Sixteen carbon rods, 3.5 mm thick, brace a light canopy module from its middle. Your part joins them there. All their axes meet at the datum, with z up. They head for these points, in mm, with every combination of signs for x and y:

- (±130.2, ±144.5, 105)
- (±83.2, ±225.9, 105)
- (±134.7, ±136.7, −103)
- (±78.7, ±233.7, −103)

The rods are bonded with slow epoxy while a frame holds the module's outside true, so leave room for glue. Allow 40 N along any rod.

A round circuit board, 34 mm across, hangs below. Its upper face is level, and it is fixed by two 2.2 mm thread-forming screws at x ±13. Nothing may touch it elsewhere. Two a year, and light, since the module flies.

Sixteen sockets in sixteen directions can only sensibly be printed; in PA12 they also come out light.

The rods can't meet at the centre. The closest pair is 20 degrees apart, and their holes would break into each other within 11 mm of it. I stop the rods at 14 mm, where 1.1 mm of nylon still stands between the two holes. The sockets reach out to 24 mm, so each rod sits 10 mm deep. That gives π × 3.5 × 10 = 110 mm² of bond, and 40 N load it with under 0.4 MPa. The holes are 3.8 mm, which leaves room for glue and lets the frame set the true angles.

A disc 44 mm across and 6 mm thick ties the sockets together round a short hub. Two posts hold the board 14 mm below the centre. The lower sockets slope down past it and clear its edge by about 0.8 mm.

The part in CadQuery (millimetres):

```python
"""Centre star."""

import cadquery as cq

PILOT = 1.7
BOND = 0.3
FACE_D, FACE_SHIFT, FACE_ANGLE, NODE_Y = 196, 107, 60, 11
SPOKE_U, SPOKE_Z, FOOT_U, FOOT_Z, STAR_Z = 47, 231, 56, 23, 126
ROD_D = 3.5
SOCKET_WALL = 1.9
STAR_R = 22
STAR_T = 6
STAR_SEAT = 14
STAR_REACH = 24
STAR_POST = 13
STAR_DROP = 14
FACES = [
    (
        cq.Location((0, 0, 0), (0, 0, 1), hand * FACE_ANGLE + turn)
        * cq.Location((-hand * FACE_SHIFT, -FACE_D, 0)),
        hand,
    )
    for hand in (1, -1)
    for turn in (0, 180)
]
STAR = cq.Vector(0, 0, STAR_Z)


def node(face, u, z, y=NODE_Y):
    place, hand = FACES[face]
    return cq.Vector((place * cq.Location((hand * u, y, z))).toTuple()[0])


SPOKES = [(SPOKE_U, SPOKE_Z), (-SPOKE_U, SPOKE_Z), (FOOT_U, FOOT_Z), (-FOOT_U, FOOT_Z)]


def peg(start, way, d, length):
    return cq.Workplane(cq.Plane(origin=start, normal=way)).circle(d / 2).extrude(length)


def socket_boss(start, way, d, length):
    return peg(start, way, d + 2 * SOCKET_WALL, length)


def spoke_way(face, kind):
    return (node(face, *SPOKES[kind]) - STAR).normalized()


ways = [spoke_way(f, kind) for f in range(4) for kind in range(4)]

star = (
    cq.Workplane("XY")
    .circle(STAR_R)
    .extrude(STAR_T / 2, both=True)
    .faces("|Z")
    .edges()
    .chamfer(1)
)
star = star.union(cq.Workplane("XY").circle(7).extrude(15 / 2, both=True))
for way in ways:
    star = star.union(socket_boss(way * 4, way, ROD_D - 0.4, STAR_REACH - 4))
for x in (-STAR_POST, STAR_POST):
    star = star.union(peg((x, 0, 0), (0, 0, -1), 5.5, STAR_DROP))
    star = star.cut(peg((x, 0, -STAR_DROP), (0, 0, 1), PILOT, 9))
for way in ways:
    star = star.cut(peg(way * STAR_SEAT, way, ROD_D + BOND, STAR_R))

result = star
```
